- Carries a motor's ratings and serial data for the life of the machine.
- It goes on the flat top of the body, painted aluminium that gets hot and may be splashed. Datum: the seam between two body sections, x rearward, y from the middle.
- Behind the seam the surface is level for 60 mm, up to the next joint. In front it rises forward by 0.84°, for 41 mm.
- Fine grooves run lengthwise on both sides; their inner edges lie at y = ±19.
- The flush end of a 3 mm locating pin at x = 54, y = 0 should be hidden.
- The print needs at least 65 x 30 mm.
- 10,000 a year.

The print is longer than the level section, so the label has to cross the seam. A 0.15 mm polyester foil with adhesive bends through 0.84° without lifting, and polyester stands heat and splashes. A steel-rule die cuts it.

It measures 68 x 33 mm and runs from x = -9.5 to 58.5. That covers the pin's end and stops 1.5 mm before the rear joint, so that joint can be opened without tearing the label. The seam under the label can't: whoever parts it cuts the foil, and must then fit a new label with the same ratings and serial data. At its front edge the surface has risen by only 9.5 x tan 0.84° = 0.14 mm. Across, 2.5 mm stays free to the grooves on each side, so no edge bridges a groove and starts to peel. The corners are rounded by 1.5 mm for the same reason.

CAD program (CadQuery, mm):

```python
"""Rating label. x = 0 at the seam; in front of it the foil follows the rising surface."""

import math
import cadquery as cq

STATOR_AT = 49
STATOR_HALF, FRONT_HALF = 43.5, 44.1
FLANGE_T = 8
FOIL_T = 0.15
LABEL_AT, LABEL_L, LABEL_W, LABEL_R = 39.5, 68, 33, 1.5


def tan(degrees):
    return math.tan(math.radians(degrees))


LABEL_RISE = math.degrees(math.atan2(FRONT_HALF - STATOR_HALF, STATOR_AT - FLANGE_T))

front = STATOR_AT - LABEL_AT
under = [(-front, front * tan(LABEL_RISE)), (0, 0), (LABEL_L - front, 0)]
label = (
    cq.Workplane("XZ")
    .polyline(under + [(x, z + FOIL_T) for x, z in under[::-1]])
    .close()
    .extrude(LABEL_W / 2, both=True)
    .edges("|Z")
    .fillet(LABEL_R)
)

result = label
```
